- Rocks a stem to press a vacuum gate onto its seat, holds it there without air, and pulls it off again.
- Datum: the seat on the sliding yoke, at the stroke axis. The yoke has two lips 50 mm apart and 3 deep, and M6 screws 19 mm above and below the axis.
- Follower: a 24 mm roller with a 14 mm wide rim. Its centre is 31.5 mm ahead and 0.9 above the axis when open, 15.5 ahead and 1.1 below when shut.
- Load: the seal touches after about 0.9 mm of this 2 mm movement; the roller force then climbs to 9.1 kN.
- The lock that holds the yoke shut has 0.5 mm of play.
- The roller sits in a fork with a 15.3 mm slot. When shut, the slot's root is 50 mm ahead, with R6 corners, and a block stands 48.5 mm ahead.
- Greased, room air to 60 °C; one million cycles; 300 a year.

A straight sloping groove would push back with 9.1 × 2/16 = 1.1 kN for as long as the gate is shut. This groove ends in a flat dwell of 1.2 mm instead, where the roller's force has no part along the stroke. The lock's 0.5 mm of play stays within it.

From its level start the groove climbs on a path radius of 14 mm, then eases off on one of 42 mm. It is steepest at 0.5 mm of rise, before the seal touches, and flattens as the force grows. The groove is closed all round: one flank shuts the gate, the other opens it. Its width of 24.35 mm lets the roller turn against one flank at a time.

Contact pressure is 0.418 √(9,100 × 206,000/(12 × 14)) ≈ 1,400 MPa. The cam is therefore milled from 100Cr6, induction-hardened round the groove, and wire-cut to size afterwards.

It is 15 mm thick to run in the fork. Its nose is bevelled on both faces, or it would strike the R6 corners.

The part in CadQuery (millimetres):

```python
"""Cam. The origin is on the stroke axis, 12 mm behind the yoke's seat; x runs ahead and y up."""

from math import acos, cos, degrees, radians, sin, tan
import cadquery as cq

CAM_STROKE = 16
TILT = 1  # degrees that the shut stem leans with no seat to bear on
G18 = 9.73  # 1/8 pipe thread, not used on the cam
PITCH = {2: 0.4, 3: 0.5, 4: 0.7, 5: 0.8, 6: 1, 8: 1.25, 10: 1, G18: 0.907}
CORE = {2: 1.6, 3: 2.5, 4: 3.3, 5: 4.2, 6: 5, 8: 6.8, 10: 9, G18: 8.8}
RUN_OUT = 1.6  # pitches drilled beyond a thread
YOKE_X, PIVOT_X, LEVER = -101.5, -11, 63
YOKE_T = 12
CAM_L, CAM_H, CAM_T, CAM_R, CAM_PLAY = 47.5, 50, 15, 12, 0.04
CAM_BEVEL, CAM_BEVEL_ANGLE = 2.5, 30  # the cam's nose clears the fork's round root
CAM_SCREW_Z = 19
CAM_TAP = 12.5
CAM_ROLLER_D = 24
CAM_X = PIVOT_X - LEVER - YOKE_X
CAM_RISE, CREST_R, START_R, GROOVE_PLAY, GROOVE_SPARE = 2, 42, 14, 0.35, 0.5
RAMP = degrees(acos(1 - CAM_RISE / (CREST_R + START_R)))
DWELL = CAM_STROKE - (CREST_R + START_R) * sin(radians(RAMP))


def tapped(workplane, size, depth):
    """Tapped holes, as solids to cut, at the workplane's points."""
    thread = workplane.circle(size / 2).extrude(depth)
    core = workplane.circle(CORE[size] / 2).extrude(depth + RUN_OUT * PITCH[size])
    return thread.union(core)


def cam_groove():
    """From the shut end: a flat dwell, where the roller can't push the yoke back, a wide arc that squeezes the seal, and a level start."""
    level = -LEVER * sin(radians(TILT))
    r = (CAM_ROLLER_D + GROOVE_PLAY) / 2
    ramp = radians(RAMP)
    shut, dwell, start = CAM_X - GROOVE_SPARE, CAM_X + DWELL, CAM_X + CAM_STROKE
    crest_y = level + CREST_R  # centre of the wide arc

    def crest_end(radius):
        return (dwell + radius * sin(ramp), crest_y - radius * cos(ramp))

    return (
        cq.Workplane("XY")
        .moveTo(shut, level - r)
        .lineTo(dwell, level - r)
        .tangentArcPoint(crest_end(CREST_R + r), relative=False)
        .tangentArcPoint((start, level + CAM_RISE - r), relative=False)
        .tangentArcPoint((start, level + CAM_RISE + r), relative=False)
        .tangentArcPoint(crest_end(CREST_R - r), relative=False)
        .tangentArcPoint((dwell, level + r), relative=False)
        .lineTo(shut, level + r)
        .tangentArcPoint((shut, level - r), relative=False)
        .close()
        .extrude(CAM_T, both=True)
    )


def cam_blank():
    return (
        cq.Workplane("XY")
        .box(CAM_L, CAM_H - CAM_PLAY, CAM_T, centered=(False, True, True))
        .translate((YOKE_T, 0, 0))
        .edges("|Z and >X")
        .fillet(CAM_R)
    )


nose, side = YOKE_T + CAM_L, CAM_T / 2
bevel = (
    cq.Workplane("XZ")
    .polyline([(nose, side), (nose - CAM_BEVEL / tan(radians(CAM_BEVEL_ANGLE)), side), (nose, side - CAM_BEVEL)])
    .close()
    .extrude(CAM_H, both=True)
)
screws = cq.Workplane("YZ", origin=(YOKE_T, 0, 0)).pushPoints([(s * CAM_SCREW_Z, 0) for s in (-1, 1)])

result = (
    cam_blank()
    .cut(cam_groove())
    .cut(bevel)
    .cut(bevel.mirror("XY"))
    .cut(tapped(screws, 6, CAM_TAP))
)
```
